The rotor of our 3,000 rpm servo motor needs a ring at the front of its core from which metal can be drilled away for balancing. It also stops the magnets from creeping forward.

Take the core's front face as datum. The core is 66 mm across; the magnets on it reach 74 mm and their band 75 mm. The stator's bore round it all is 76.4 mm. In front of the core the shaft is 32.09 mm in diameter, and the next fixed part is 11 mm away. The magnets' flux must not be short-circuited at their ends.

The ring has to stay tight while the rotor cycles between room temperature and 130 °C. It goes on before the magnets. 3,000 a year.

The ring must not be magnetic, or it would bridge the magnets' ends. Aluminium 6061-T6 drills easily and is cheap to turn from bar.

Aluminium grows more than the steel shaft, which sets the fit. At 130 °C the difference is 32 × 0.000011 × 110 = 0.039 mm. I bore it 32 H7, so it is 0.065 to 0.09 mm tight when cold and keeps at least 0.026 mm when hot. Heated to 200 °C it opens by about 0.13 mm and drops on without a press.

The outside is 74 mm, level with the magnets: it covers their end faces up to its chamfer and stays clear of the stator by 1.2 mm. At 4 mm thick it takes blind balancing holes; one of 5 mm, 3 deep to the drill's tip, removes 0.11 g. The drill's point is 1.5 mm long, so 3 mm at full width would break through into the core. All edges are chamfered 0.4 mm.

The part in build123d (millimetres):

```python
"""Front balance plate."""

import math
from functools import cache
from build123d import *

BALANCE_D = 74
BALANCE_T = 4
BALANCE_EDGE = 0.4
COLLAR_BORE = 32


def section(*points, rounds=()):
    """A half section (radius, z) to revolve; rounds: (radius of the fillet, corners)."""
    with BuildSketch(Plane.XZ, mode=Mode.PRIVATE) as s:
        Polygon(*points, align=None)
        for radius, corners in rounds:
            fillet([v for v in s.vertices() if any(math.dist((v.X, v.Y), points[k]) < 0.001 for k in corners)], radius)
    return s.sketch


def ring(outer, inner, low, high, out_edge=0, in_edge=0):
    """The half section of a ring, with its edges chamfered."""
    r, q = outer / 2, inner / 2
    points = [(q + in_edge, low), (r - out_edge, low), (r, low + out_edge), (r, high - out_edge), (r - out_edge, high), (q + in_edge, high), (q, high - in_edge), (q, low + in_edge)]
    return section(*[p for k, p in enumerate(points) if p != points[k - 1]])


@cache
def make_ring(outer, inner, length, out_edge=0, in_edge=0):
    """A plain turned ring."""
    with BuildPart() as p:
        revolve(ring(outer, inner, 0, length, out_edge, in_edge), Axis.Z)
    return p.part


result = make_ring(BALANCE_D, COLLAR_BORE, BALANCE_T, BALANCE_EDGE, BALANCE_EDGE)
```
